A pinion shaft in a robot's wrist runs in bearings of 19 mm outside diameter, and this part holds the front one in its bore against a thrust of about 100 N. From the pinion's axis and the bearing's front face, the housing has M3 threads at (-6, ±12.5), and its outer skin is 13 mm away on the +x side. The bearing's inner ring measures 11.6 mm. The pinion's teeth, 15.6 mm across, are already in place when this part is fitted over them. A large gear turns 4 mm above the face, centred at (-41, 0) and 70.4 mm across. It works in grease; 400 are needed a year.

The pinion's teeth decide the hole. The part must slip over 15.6 mm and still cover a 19 mm bearing, so the hole is 16 mm: 0.2 mm a side past the teeth, and 1.5 mm of lap on the outer ring.

There is no room for screws toward the housing's skin. Both sit on the other side, in ears of 4 mm radius, and the plate's outline wraps tightly round hole and ears. Round the hole it is only 9.8 mm in radius, which leaves 3.2 mm to the skin for a little play and the housing's wall.

Height is tight too, because the gear's edge passes over the screws. Sheet of 2 mm with M3 button heads of 1.65 mm stays 0.35 mm below it.

The screws stand 6 mm to one side of the thrust, and the plate pivots on its edge 4 mm beyond them, so each screw takes 100 × 10 / 4 / 2 = 125 N. That is little for an M3. The plate bends to about 60 MPa along the line of its screws, and DC01 yields at 140 MPa or more. A laser cuts the odd outline with no tool.

The model, in CadQuery:

```python
"""Pinion retainer. The origin is on the large gear's axis, level with the bearing's front face; the pinion's axis is at x = 41."""

import math
import cadquery as cq

CLEAR = {3: 3.4, 4: 4.5, 5: 5.5, 6: 6.6, 8: 9, 10: 11, 14: 15.5}
PINION_TEETH = 13
GEAR_TEETH = 69
MODULE = 1
PINION_Y = MODULE * (PINION_TEETH + GEAR_TEETH) / 2
PINION_SHOULDER, RETAINER_T, RETAINER_SPOTS = 16, 2, ((35, 12.5), (35, -12.5))


def polar(r, angle, about=(0, 0)):
    return about[0] + r * math.cos(math.radians(angle)), about[1] + r * math.sin(math.radians(angle))


PINION_AT = (PINION_Y, 0)
PINION_R, SPOT_R = 9.8, 4
upper, lower = RETAINER_SPOTS

# Direction from the circles' centres to where the upper sloping side touches them
du, dv = upper[0] - PINION_AT[0], upper[1] - PINION_AT[1]
touch = math.degrees(math.atan2(dv, du) - math.asin((SPOT_R - PINION_R) / math.hypot(du, dv))) - 90
middle = (touch + 180) / 2

result = (
    cq.Workplane("XY")
    .moveTo(*polar(PINION_R, -touch, PINION_AT))
    .threePointArc(polar(PINION_R, 0, PINION_AT), polar(PINION_R, touch, PINION_AT))
    .lineTo(*polar(SPOT_R, touch, upper))
    .threePointArc(polar(SPOT_R, middle, upper), polar(SPOT_R, 180, upper))
    .lineTo(*polar(SPOT_R, 180, lower))
    .threePointArc(polar(SPOT_R, -middle, lower), polar(SPOT_R, -touch, lower))
    .close()
    .extrude(RETAINER_T)
    .faces(">Z")
    .workplane(origin=(0, 0, RETAINER_T))
    .pushPoints([PINION_AT])
    .hole(PINION_SHOULDER)
    .faces(">Z")
    .workplane(origin=(0, 0, RETAINER_T))
    .pushPoints(RETAINER_SPOTS)
    .hole(CLEAR[3])
)
```
